- Product: a gas cooker that leans toward a meat stack. The operator sets the lean with an M8 knob screw through the cooker's slanted side panel. This part holds the screw's nut inside.
- Panel: 1.2 mm sheet, at 41 degrees to the horizontal screw. Along the panel, from its front corner, the screw crosses at 69 mm.
- Fixing points in the panel: M4 clearance holes at 31 and 84 mm along, 36 mm below and 35 mm above the screw.
- The nut's seat is square to the screw, 28 mm behind the panel's face.
- The screw's tip presses on a link 25 mm behind that seat. The link comes 15 mm nearer at full lean.
- Load along the screw: 250 N, from the cooker's weight.
- Hot, greasy surroundings. One per machine, 300 a year.

The seat must be square to a screw that meets the panel at a slant, so the part is a strip bent sharply back on itself, with 49 degrees between its legs. One leg, 83 mm long, lies on the panel. The other, 39 mm, carries a 9 mm hole and the nut, which is welded on behind. Both lengths run to the sharp corner where the legs' outer faces would meet.

The hole's middle is 16 mm from the outside of the rounded bend, and the part is 89 mm high. With 250 N the bend sees 250 x 16 / (89 x 3² / 6) = 30 MPa in 3 mm stainless. In the panel's own 1.2 mm, whose tighter bend would lie 20 mm away, it would be about 235 MPa, beyond the 205 MPa or so at which 304 can yield.

The panel leg has four 5.4 mm holes for pressed-in M4 nuts, and a slot of 26 by 13 mm that the slanted screw passes through. The slot's middle is at 71 mm along the panel, as the slanted screw crosses this leg nearer the bend than it crosses the panel's face. That leaves the screw about 3 mm on the side toward the bend, and nearly 4 mm on the other. With the middle at 67 mm it would be 0.5 mm and 6 mm; errors in the bend and the nut's weld could use that up, and the screw would rub. A 6.5 mm nut still clears the link at full lean, by about 2 mm at its lower corner. Laser and press brake need no special tool.

The model, in CadQuery:

```python
"""Tilt bracket, drawn where it sits in the machine: z is the height above the floor, and y runs back along the screw.
The screw's axis is at x = 193, z = 248, and the panel's front corner at x = 148, y = 310."""

import math
import cadquery as cq

SHELL_T = 1.2
CLEAR = {3: 3.4, 4: 4.5, 5: 5.5, 6: 6.6, 8: 9.0, 10: 11.0}  # ISO 273 medium
CLINCH = {3: 4.2, 4: 5.4, 5: 6.4}  # holes for self-clinching nuts


def grid(us, vs):
    return [(u, v) for u in us for v in vs]


def polar(radius, angle, centre=(0, 0)):
    return (centre[0] + radius * math.cos(math.radians(angle)), centre[1] + radius * math.sin(math.radians(angle)))


COOKER_RIGHT = 222
PANEL_FRONT = (148, 310)
PANEL_BACK = (COOKER_RIGHT, 395)
PANEL_ANGLE = math.degrees(math.atan2(PANEL_BACK[1] - PANEL_FRONT[1], PANEL_BACK[0] - PANEL_FRONT[0]))
TILT_SCREW_AT = (193, 248)
TILT_NUT_Y = 390
TILT_SCREWS = grid((31, 84), (212, 283))

# The plane of the cooker's slanted control panel; z points out of it, y up.
on_panel = cq.Plane(
    origin=(*PANEL_FRONT, 0),
    xDir=(*polar(1, PANEL_ANGLE), 0),
    normal=(*polar(1, PANEL_ANGLE - 90), 0),
)

TILT_ALONG = (TILT_SCREW_AT[0] - PANEL_FRONT[0]) / math.cos(math.radians(PANEL_ANGLE)) + 0.7

t = 3
start = polar(SHELL_T, PANEL_ANGLE + 90, polar(22, PANEL_ANGLE, PANEL_FRONT))
corner = polar((TILT_NUT_Y - start[1]) / math.sin(math.radians(PANEL_ANGLE)), PANEL_ANGLE, start)
end = (TILT_SCREW_AT[0] - 16, corner[1])
bend = (corner[0] - 2 * t / math.tan(math.radians(PANEL_ANGLE / 2)), corner[1] - 2 * t)

# Folded sheet; the bend has an inside radius of one thickness.
bracket = (
    cq.Workplane("XY", origin=(0, 0, 203))
    .moveTo(*start)
    .lineTo(*polar(2 * t, PANEL_ANGLE - 90, bend))
    .threePointArc(polar(2 * t, PANEL_ANGLE / 2, bend), polar(2 * t, 90, bend))
    .lineTo(*end)
    .lineTo(end[0], end[1] - t)
    .lineTo(*polar(t, 90, bend))
    .threePointArc(polar(t, PANEL_ANGLE / 2, bend), polar(t, PANEL_ANGLE - 90, bend))
    .lineTo(*polar(t, PANEL_ANGLE + 90, start))
    .close()
    .extrude(292 - 203)
)

panel_holes = (
    cq.Workplane(on_panel)
    .workplane(offset=1)
    .pushPoints(TILT_SCREWS)
    .circle(CLINCH[4] / 2)
    .extrude(-6)
)
screw_slot = (
    cq.Workplane(on_panel)
    .workplane(offset=1)
    .pushPoints([(TILT_ALONG + 2, TILT_SCREW_AT[1])])
    .slot2D(26, 13)  # the screw crosses this leg nearer the bend than the panel
    .extrude(-6)
)
screw_hole = (
    cq.Workplane("XZ", origin=(0, TILT_NUT_Y, 0))
    .pushPoints([TILT_SCREW_AT])
    .circle(CLEAR[8] / 2)
    .extrude(t)
)

result = bracket.cut(panel_holes).cut(screw_slot).cut(screw_hole)
```
